- Lower half of the collar that anchors the root of an air bellows on a glove's soft cloth.
- Datum: the cloth under the collar's middle; x toward the fingertip.
- Bellows neck: 11.8 mm across, axis 11 mm above the cloth, held from x = -2.3 to 3.2. Ahead of it are folds 17 mm across; behind it are a rigid shoulder 11.5 mm across, to x = -3.2, and then a flange 15 mm across.
- A cap snaps over from above. Its legs are 13.6 mm apart inside and 17 mm outside, and end 2.4 mm above the cloth. Their hooks are 12.4 mm apart and catch 4.3 mm above the cloth.
- The bellows pushes back with up to 11 N and pulls forward with about 7 N, on its axis.
- 300,000 a year, indoors, against sweat.

The push acts 11 mm above soft cloth, so it tips the collar: 11 x 11 = 121 N mm. Held only by stitches in its foot, 4.8 mm from the rear edge, it would pull on them with 25 N. A toe reaching 13 mm forward moves the stitches to 14.6 mm and the pull to about 8 N. The toe is 1.6 mm thick and passes 0.9 mm under the folds.

The seat's radius is 0.15 mm under the neck's, so the closed collar squeezes it. Ledges 13.4 mm wide over a 12.2 mm stem give the cap's hooks their catch. The 18 mm foot has two needle holes on each side. The thread there lies in a 0.7 mm groove, because the cap's legs come down over it.

It is moulded in ABS and parted across the collar, so the ledges, seat and grooves draw along x. The six needle holes run across that draw, so a slide forms the underside and carries their pins. A slot through the stem keeps the section even.

The model, in FreeCAD:

```python
"""Root saddle."""

import math

import FreeCAD as App
import Part
from FreeCAD import Vector

DRAFT = 1
AIR_HIGH = 11  # the bellows' axis above the cloth
NECK_D = 11.8
COLLAR_LONG = 6.4
COLLAR_GRIP = 0.15
FOOT_W = 18
FOOT_H = 2
STEM_W = 12.2
LEDGE_W = 13.4
LEDGE_Z = 4.4
STEM_CORE = (7, 2.2, 2.7)  # wide, high, middle
NEEDLE_HOLE, NEEDLE_EDGE, NEEDLE_PITCH = 1.2, 1.6, 3.2  # a button sewer tacks each tab and toe through a pair
THREAD_GROOVE = (1.6, 0.7)
ROOT_TOE = 13
TOE_T = 1.6


def needle_holes(foot, toe):
    pairs = [(way * NEEDLE_PITCH / 2, side * (foot / 2 - NEEDLE_EDGE)) for way in (-1, 1) for side in (-1, 1)]
    return pairs + [(toe - NEEDLE_EDGE, side * NEEDLE_PITCH) for side in (-1, 1) if toe]


def saddle_outline(x):
    """The saddle's outline at x, drawn in by the draft."""
    d = abs(x) * math.tan(math.radians(DRAFT))
    r = NECK_D / 2 - COLLAR_GRIP + d
    groove_y = foot / 2 - NEEDLE_EDGE
    groove_half = THREAD_GROOVE[0] / 2 + d
    groove_z = FOOT_H - THREAD_GROOVE[1] - d
    half = [
        (foot / 2 - d, d),
        (foot / 2 - d, FOOT_H - d),
        (groove_y + groove_half, FOOT_H - d),
        (groove_y + groove_half, groove_z),
        (groove_y - groove_half, groove_z),
        (groove_y - groove_half, FOOT_H - d),
        (STEM_W / 2 - d, FOOT_H - d),
        (STEM_W / 2 - d, LEDGE_Z + d),
        (LEDGE_W / 2 - d, LEDGE_Z + d),
        (LEDGE_W / 2 - d, AIR_HIGH - d),
        (math.sqrt(r**2 - d**2), AIR_HIGH - d),
    ]
    points = [Vector(x, y, z) for y, z in [(-y, z) for y, z in half[::-1]] + half]
    neck = Part.Arc(points[-1], Vector(x, 0, AIR_HIGH - r), points[0]).toShape()
    return Part.Wire(Part.makePolygon(points).Edges + [neck])


def core_outline(x):
    """The stem's core at x, widened by the draft."""
    wide, high, middle = STEM_CORE
    r = high / 2 + abs(x) * math.tan(math.radians(DRAFT))
    y = (wide - high) / 2
    a, b = Vector(x, -y, middle - r), Vector(x, y, middle - r)
    c, d = Vector(x, y, middle + r), Vector(x, -y, middle + r)
    return Part.Wire([
        Part.LineSegment(a, b).toShape(),
        Part.Arc(b, Vector(x, y + r, middle), c).toShape(),
        Part.LineSegment(c, d).toShape(),
        Part.Arc(d, Vector(x, -y - r, middle), a).toShape(),
    ])


def toe_outline(x):
    """The toe's outline at x, drawn in by half the draft."""
    d = x * math.tan(math.radians(DRAFT / 2))
    y = STEM_W / 2 - d
    corners = [(-y, d), (y, d), (y, TOE_T - d), (-y, TOE_T - d), (-y, d)]
    return Part.makePolygon([Vector(x, *corner) for corner in corners])


foot = FOOT_W
toe = ROOT_TOE

stations = (-COLLAR_LONG / 2, 0, COLLAR_LONG / 2)
saddle = Part.makeLoft([saddle_outline(x) for x in stations], True, True)
saddle = saddle.cut(Part.makeLoft([core_outline(x) for x in stations], True, True))
saddle = saddle.fuse(Part.makeLoft([toe_outline(x) for x in (0, toe)], True, True)).removeSplitter()
for x, y in needle_holes(foot, toe):
    saddle = saddle.cut(Part.makeCylinder(NEEDLE_HOLE / 2, 3 * FOOT_H, Vector(x, y, -1.5 * FOOT_H)))

result = saddle
Part.show(result)
```
